Design the roof of the hood over a laser cutter's carriage. The hood's walls are 2 mm sheet steel, 260 wide outside.

All depths are from the hood's rear face, widths about its centreline. The roof runs from the rear wall's inside at 2 to the front at 377. Service needs an opening 210 wide from the rear wall to 160; a hatch covers it, lapping 8 over its front edge. Five lines in a row 41 wide and 9 deep rise at 167, with a 4 mm wire behind them at 160; they need edging. A bracket 60 wide stands on the roof from 182 to 224 and holds a light cable chain. A motor, 60 wide, fills 284 to 356 and must lift out upwards. A mast 60 wide and 5 thick moves up and down between 372 and 402. Sparks and dust outside. 200 a year.

Everything that pierces this roof can be a notch in one flat blank, so it is laser-cut from 2 mm DC01 like the walls and welded to them.

At the rear a notch 210 wide runs in to 160 for the hatch. Its front edge has a bay 56 wide, reaching 177, for the lines; there is room for edging round them, and because the bay is open to the rear, lines are laid in sideways with their plugs on.

At the front a notch 90 wide starts at 277. The motor has 15 either side and 7 behind it, and the same notch lets the mast run. Between bay and notch 100 mm of full sheet remain, and the chain's bracket stands on that. Cut edges are broken 0.3, since hands reach through both openings.

CAD program (FreeCAD, mm):

```python
"""Hood top. The Z motor lifts out through the notch in which the chain's mast runs.

y runs toward the front, and y = 0 lies 172 in front of the hood's rear face: a depth in the brief is y + 172.
"""

import FreeCAD as App
import Part
from FreeCAD import Vector

SHEET = 2
EDGE_BREAK = 0.3  # on cut edges that a hand meets
BLOCK_H = 30
BEAM = 150
SEAT = 4
HOOD_W = 260
HOOD_Y0 = -172
HOOD_Y1 = 205
HATCH_W = 210
HATCH_Y = -12
BASE_Y0 = BEAM / 2 + SEAT + BLOCK_H
RIB_Y = 157
Z_BLOCK_H = 28
SLIDE_Y = RIB_Y + Z_BLOCK_H
SLIDE_T = 15
HEAD_W = 90
HEAD_Y = SLIDE_Y + SLIDE_T + HEAD_W / 2
Z_CHAIN_SPAN = 250
SLOT_W, SLOT_H, SLOT_RADIUS = 56, 30, 8
SLOT_Y = HEAD_Y - Z_CHAIN_SPAN - 5


def plate(w, y0, y1):
    """A piece of the sheet's thickness, centred on x = 0, with its top at z = 0."""
    return Part.makeBox(w, y1 - y0, SHEET, Vector(-w / 2, y0, -SHEET))


def round_corners(shape, x, y, radius):
    """Fillets the upright edges at (x, y) and (-x, y)."""
    edges = [
        e for e in shape.Edges
        if e.BoundBox.ZLength > SHEET / 2
        and abs(abs(e.CenterOfMass.x) - x) < 0.001
        and abs(e.CenterOfMass.y - y) < 0.001
    ]
    return shape.makeFillet(radius, edges)


rear = HOOD_Y0 + SHEET
notch_y = BASE_Y0 - 4

top = plate(HOOD_W, rear, HOOD_Y1)
top = top.cut(plate(HATCH_W, rear, HATCH_Y))
top = top.cut(plate(90, notch_y, HOOD_Y1))
top = top.cut(plate(SLOT_W, SLOT_Y - SLOT_H / 2, SLOT_Y + SLOT_H / 2))

top = round_corners(top, HATCH_W / 2, HATCH_Y, 8)
top = round_corners(top, HOOD_W / 2, rear, 2)
top = round_corners(top, 45, notch_y, 5)
top = round_corners(top, SLOT_W / 2, SLOT_Y + SLOT_H / 2, SLOT_RADIUS)

# The whole outline is broken, on both sides of the sheet
top = top.makeChamfer(EDGE_BREAK, [e for e in top.Edges if e.BoundBox.ZLength < SHEET / 2])

result = top
Part.show(result)
```
